- Joins the plastic socket of an above-knee prosthetic leg to the joint below it. The fitter turns the socket to any angle, then locks it with one tool.
- Datum: the lower joint's flat shoulder, 48 mm across. Its male M36 x 1.5 thread stands 10 mm above the shoulder; the first 3 mm are relief.
- The socket's blunt end starts 21 mm up. Its outside radius is 22 mm there, 32 mm 15 mm higher and 41 mm 30 mm higher.
- A cup inside the socket has a male M36 x 1.5 thread that comes down through the socket's floor to 11 mm above the datum. It pulls the socket wall down onto this part, in a bed of epoxy.
- Loads: 1.5 kN of weight, 165 N·m of bending on stairs (245 at most), 50 N·m of twist.
- Sweat and rain.
- 2,000 a year.

Two threads meet in this part, and only the lower one may be pinched. One M36 x 1.5 thread runs right through. A 2 mm slit in a side lug opens the ring up to 10.5 mm, and a 3 mm cross slit above it frees two jaws. An M5 screw, 24.5 mm from the axis, closes these on the lower joint's thread. The ring above stays closed, so pinching does not distort the cup's thread.

Three prongs, 22 mm wide, rise to 46 mm and follow the socket's cone. They stand 0.2 mm clear of it at the foot and 0.7 mm at the tips; epoxy must fill this gap, so that the cup clamps the wall against a wide seat. Dry, only the socket's blunt end would bear. A full bowl would hold as well but weigh more.

7075-T6 keeps the part light at this strength; how it stands up to sweat is to be tested. It is turned and threaded as a cup; prongs and lug are then milled, and the slits sawn. The pinch's hold against 50 N·m is to be tested.

The model, in build123d:

```python
"""Socket anchor."""

import math
from collections import namedtuple
from build123d import *

Bore = namedtuple("Bore", "at along d depth pitch tapped flat reamed", defaults=(0, 0, False, False))
NY = (0, -1, 0)
PZ = (0, 0, 1)


def tan(degrees):
    return math.tan(math.radians(degrees))


LEAD_IN = 0.4  # chamfer at the mouth of a reamed bore; this part has none
ADAPTER_D = 48
SOCKET_THREAD, SOCKET_PITCH = 36, 1.5  # threaded socket anchor M36 x 1.5
ANCHOR_H, ANCHOR_SEAT, ANCHOR_LUG, LUG_HALF, SLIT = 13.5, 21, 29.5, 8, 2
JAW_H, JAW_ROOT, JAW_SIDE = 10.5, 4, 90
CROSS_SLIT = ANCHOR_H - JAW_H
PRONG_W, PRONG_TOP, PRONG_HUB_D, PRONG_BLEND = 22, 46, 46, 10.5
ANCHOR_BLANK = [(65, 0), (65, ANCHOR_SEAT), (82, PRONG_TOP - 8), (82, PRONG_TOP - 0.7), (80.6, PRONG_TOP)]
ANCHOR_HOLLOW = [(47, ANCHOR_SEAT), (77.7, PRONG_TOP)]
ANCHOR_SCREW = (24.5, LUG_HALF, JAW_H / 2)
ANCHOR_BORES = {
    "adapter": Bore((0, 0, 0), PZ, SOCKET_THREAD, PRONG_TOP + 1, SOCKET_PITCH, ANCHOR_SEAT + 4, flat=True),
    "spot face": Bore((ANCHOR_SCREW[0], 2 * LUG_HALF, ANCHOR_SCREW[2]), NY, 9, LUG_HALF, flat=True),
    "clear": Bore(ANCHOR_SCREW, NY, 5.5, LUG_HALF - SLIT / 2),
    "pinch": Bore(ANCHOR_SCREW, NY, 5, 22, 0.8, 20),
}


def half_section(profile, plane=Plane.XZ):
    """What lies between a turned profile and its axis."""
    points = [(0, profile[0][1]), *((d / 2, z, *r) for d, z, *r in profile), (0, profile[-1][1]), (0, profile[0][1])]
    with BuildSketch(plane) as sketch:
        with BuildLine():
            for a, b in zip(points, points[1:]):
                if len(b) > 2:
                    RadiusArc(a[:2], b[:2], b[2])
                elif math.dist(a[:2], b) > 1e-6:
                    Line(a[:2], b)
        make_face()
    return sketch.sketch


def turn(profile, mode=Mode.ADD, at=(0, 0, 0), along=PZ):
    place = Plane(at, z_dir=along)
    return revolve(half_section(profile, Plane(at, place.x_dir, -place.y_dir)), Axis(at, along), mode=mode)


def drill(*bores):
    for b in bores:
        core = b.d - b.pitch
        thread = [(b.d, b.tapped), (core, b.tapped)] if b.pitch else []
        point = [] if b.flat else [(0, b.depth + core / 2 / tan(59))]
        mouth = [(b.d + 2 * LEAD_IN, 0), (b.d, LEAD_IN)] if b.reamed else [(b.d, 0)]
        turn([*mouth, *thread, (core, b.depth), *point], Mode.SUBTRACT, b.at, b.along)


def lugged_ring(plane, d, reach, blend):
    """A round clamp with the lug for its screw."""
    with BuildSketch(plane) as ring:
        Circle(d / 2)
        Rectangle(reach, 2 * LUG_HALF, align=(Align.MIN, Align.CENTER))
        fillet(ring.vertices().group_by(Axis.X)[-2], blend)
        fillet(ring.vertices().group_by(Axis.X)[-1], 1)
    return ring.sketch


def anchor_outline():
    return lugged_ring(Plane.XY, ADAPTER_D, ANCHOR_LUG, 6.5)


def prong_outline():
    with BuildSketch(Plane.XY.offset(ANCHOR_H)) as star:
        Circle(PRONG_HUB_D / 2)
        with PolarLocations(0, 3, 60 - JAW_SIDE):
            Rectangle(PRONG_HUB_D, PRONG_W, align=(Align.MIN, Align.CENTER))
        fillet(star.vertices().sort_by_distance((0, 0, 0))[:6], PRONG_BLEND)
    return star.sketch


with BuildPart() as anchor:
    extrude(anchor_outline(), ANCHOR_H)
    extrude(prong_outline(), PRONG_TOP - ANCHOR_H)
    turn(ANCHOR_BLANK, Mode.INTERSECT)
    turn(ANCHOR_HOLLOW, Mode.SUBTRACT)
    drill(*ANCHOR_BORES.values())
    Box(ANCHOR_LUG, SLIT, JAW_H, align=(Align.MIN, Align.CENTER, Align.MIN), mode=Mode.SUBTRACT)
    with BuildSketch(Plane.XZ):
        SlotCenterPoint((ANCHOR_LUG, JAW_H + CROSS_SLIT / 2), (JAW_ROOT, JAW_H + CROSS_SLIT / 2), CROSS_SLIT)
    extrude(amount=ADAPTER_D, both=True, mode=Mode.SUBTRACT)

result = anchor.part
```
